A turntable bearing needs a ring to hold down its outer race, without play and without depending on how hard somebody tightens a screw.

Take the bearing's axis as datum. The outer race is 88.9 mm outside and 84.5 mm inside. It sits in a lower ring of 2 mm sheet, and its top face stands 5.35 mm above that ring. Four shoulder screws on a 50 mm radius, 90° apart, go down into standoffs. Their shoulders are 4 mm across and 7 mm long and end on the lower ring, so the underside of each head stops 7 mm above it.

Inside your ring turns a disc 81.4 mm across, whose top is 3 mm above the race. The arm sweeps just over that disc, so keep lower. Stay within 120 mm outside. We build 1,000 turntables a year.

Between the race and the screw heads there is 7 − 5.35 = 1.65 mm. A ring of 2 mm sheet is 0.35 mm too thick for that, and this is what clamps. When the shoulders seat, this ring and the lower one bend by 0.35 mm between them and press on the race, however hard the screws are turned. A 1.5 mm ring would lie loose.

The bore is 84.6 mm. It covers the race by 2.15 mm and clears the turning disc by 1.6 mm all round. The holes are 4.2 mm, so the shoulders pass freely. With 112 mm outside, 3.9 mm of metal remains beyond them. The ring's top lies 1 mm below the disc's.

It is a plain profile, laser-cut from 5052-H32, tumbled and anodised.

CAD program (build123d, mm):

```python
"""Clamp ring."""

import math
from build123d import *

SHEET = 2  # all brackets, rings and links, 5052-H32
RING_D, RING_BORE, RIM_R = 112, 84.6, 50
RIM_SHOULDER = (4, 7)
CLAMP_HOLE = RIM_SHOULDER[0] + 0.2


def around(radius, *angles):
    return [(radius * math.cos(math.radians(a)), radius * math.sin(math.radians(a))) for a in angles]


RIM_HOLES = around(RIM_R, 45, 135, 225, 315)


def holes(places, d):
    """Discs for round holes, as a sketch of their own that the caller subtracts or adds."""
    with BuildSketch(mode=Mode.PRIVATE) as pattern:
        with Locations(*places):
            Circle(d / 2)
    return pattern.sketch


hole = CLAMP_HOLE

with BuildPart() as ring:
    with BuildSketch() as outline:
        Circle(RING_D / 2)
        Circle(RING_BORE / 2, mode=Mode.SUBTRACT)
        add(holes(RIM_HOLES, hole), mode=Mode.SUBTRACT)
    extrude(outline.sketch, amount=SHEET)

result = ring.part
```
